This standing axle carries a 107 mm hub-motor wheel between two chassis plates; heights run from the wheel's middle, near side positive. The plates' inner faces lie at ±35.5, are up to 6 mm thick and have 10.2 mm slots; a 2.5 mm washer lies inside each, and an M12 x 1.25 nut, 10.3 high, outside at 20 N m. Bearings of 15 mm bore fill 20.5 to 27.5 on both sides; a 17.2 mm bore wave washer, 0.9 high when fitted, and a 0.5 shim preload the far one, with 0.1 end float. A stator carrier with a 17.5 H7 bore sits from 1 to 13.5, pressed on from the near side and clocked by a 4 x 4 x 14 key centred at 9.5, midway between two of the carrier's four wire windows, which stand 90° apart; the wires must leave the axle facing a window. A 6.3 mm sleeved lead enters at the far end and fans out between −18 and −5.5. It bears 245 N, three times that in shocks, and 6 N m; 12,000 are needed a year.

Everything on this axle sits round one line, so it is turned from C45 bar, then milled, deburred, ground on its seats and blackened.

The middle is 20 mm across and gives the carrier its shoulder at 1. The press seat is 17.52, but from 12.5 outward it drops to a 17.46 pilot: the stator can slide and turn there until it finds the key, before the fit grips. That pilot also leaves the near bearing a shoulder. On the far side a 17 mm step centres the wave washer and stops the shim after 0.1 mm.

The ends have flats 10 apart for the slots and run to ±53.5, which leaves 1.7 mm beyond the nut on the thickest plate. The far end is bored 6.5 for the lead, with a 7 mm cross slot where the wires leave and a notch where the lead turns aside. With a 735 N shock, 367 N at 11.5 mm bends the bored end, taken as a plain 10 mm tube, to about 52 MPa.

The part in CadQuery (millimetres):

```python
"""Axle."""

import math
import cadquery as cq

LEAD_IN = 0.5
BEARING_BORE = 15
BEARING_Z = 20.5  # the face toward the stator
AXLE_END = 53.5
AXLE_SHOULDER = 33
THREAD_D = 12
FLATS = 10
TIP_CHAMFER = 0.9
CENTRE_SINK_D = 4.4
CENTRE_D = 2.5
CENTRE_DEPTH = 4
JOURNAL_D = BEARING_BORE - 0.01  # g6: the inner rings stand still and slide
CARRIER_BORE = 17.5  # leaves the near bearing a 17 mm shoulder
CARRIER_SEAT_D = CARRIER_BORE + 0.02  # H7/r6 in a reamed bore, with retaining compound
CARRIER_SEAT_Z = 12  # the fit begins here, when 3 mm of the key's flanks lie in the keyway
CARRIER_PILOT_D = CARRIER_BORE - 0.04  # the stator slides and turns here until it finds the key
AXLE_BODY_D = 20
LEAD_BORE = 6.5
LEAD_BORE_END = -12
WIRE_SLOT_W = 7
WIRE_SLOT_Z = (-18, -5.5)
LEAD_NOTCH_W = 6.4  # lets the lead turn aside behind the nut
LEAD_NOTCH_L = 8.5
WAVE_FITTED = 0.9
SHIM_T = 0.5
END_FLOAT = 0.1
WAVE_SEAT_D = 17
SHIM_Z = -BEARING_Z + SHIM_T
FLOAT_STOP_Z = SHIM_Z + END_FLOAT
AXLE_BODY_Z = SHIM_Z + WAVE_FITTED
KEY_W = 4
KEY_L = 14
KEY_Z = 9.5
KEYSEAT_DEPTH = 2.5
KEY_ANGLE = 45
CARRIER_HUB_Z = 1  # the shoulder that the carrier is pressed against


def lean(height, degrees):
    return height * math.tan(math.radians(degrees))


def drilled(d, depth, sink_d):
    """A blind hole down from z = 0, with the drill's point and a 60 degree countersink."""
    return (
        cq.Workplane("XZ")
        .polyline([(0, 0), (0, -depth - lean(d / 2, 31)), (d / 2, -depth),
                   (d / 2, -lean((sink_d - d) / 2, 60)), (sink_d / 2, 0)])
        .close()
        .revolve(360, (0, 0, 0), (0, 1, 0))
    )


def axle_end():
    """Radius and distance from the middle, from a tip in to the journal."""
    return [(THREAD_D / 2 - TIP_CHAMFER, AXLE_END), (THREAD_D / 2, AXLE_END - TIP_CHAMFER), (THREAD_D / 2, AXLE_SHOULDER),
            (JOURNAL_D / 2 - 0.3, AXLE_SHOULDER), (JOURNAL_D / 2, AXLE_SHOULDER - 0.3)]


middle = [(JOURNAL_D / 2, BEARING_Z), (CARRIER_PILOT_D / 2 - 0.3, BEARING_Z), (CARRIER_PILOT_D / 2, BEARING_Z - 1),
          (CARRIER_PILOT_D / 2, CARRIER_SEAT_Z + LEAD_IN), (CARRIER_SEAT_D / 2, CARRIER_SEAT_Z), (CARRIER_SEAT_D / 2, CARRIER_HUB_Z),
          (AXLE_BODY_D / 2, CARRIER_HUB_Z), (AXLE_BODY_D / 2, AXLE_BODY_Z), (WAVE_SEAT_D / 2, AXLE_BODY_Z), (WAVE_SEAT_D / 2, FLOAT_STOP_Z), (JOURNAL_D / 2, FLOAT_STOP_Z)]
axle = (
    cq.Workplane("XZ")
    .polyline([(0, AXLE_END), *axle_end(), *middle, *[(r, -z) for r, z in axle_end()[::-1]], (0, -AXLE_END)])
    .close()
    .revolve(360, (0, 0, 0), (0, 1, 0))
)

centre = drilled(CENTRE_D, CENTRE_DEPTH, CENTRE_SINK_D).translate((0, 0, AXLE_END))
lead_bore = (
    drilled(LEAD_BORE, AXLE_END + LEAD_BORE_END, LEAD_BORE + 2 * LEAD_IN)
    .rotate((0, 0, 0), (1, 0, 0), 180)
    .translate((0, 0, -AXLE_END))
)
flats = (
    cq.Workplane("YZ")
    .rarray(FLATS + THREAD_D, AXLE_END + AXLE_SHOULDER, 2, 2)
    .rect(THREAD_D, AXLE_END - AXLE_SHOULDER)
    .extrude(THREAD_D / 2, both=True)
)
wire_slot = (
    cq.Workplane("YZ")
    .center(0, sum(WIRE_SLOT_Z) / 2)
    .slot2D(WIRE_SLOT_Z[1] - WIRE_SLOT_Z[0], WIRE_SLOT_W, 90)
    .extrude(AXLE_BODY_D, both=True)
)
lead_notch = (
    cq.Workplane("XZ")
    .center(0, -AXLE_END)
    .slot2D(2 * LEAD_NOTCH_L, LEAD_NOTCH_W, 90)
    .extrude(-THREAD_D)
)
keyseat = (
    cq.Workplane("YZ")
    .workplane(offset=CARRIER_BORE / 2 - KEYSEAT_DEPTH)
    .center(0, KEY_Z)
    .slot2D(KEY_L, KEY_W, 90)
    .extrude(KEY_W)
    .rotate((0, 0, 0), (0, 0, 1), KEY_ANGLE)
)

result = axle.cut(centre).cut(lead_bore).cut(flats).cut(wire_slot).cut(lead_notch).cut(keyseat)
```
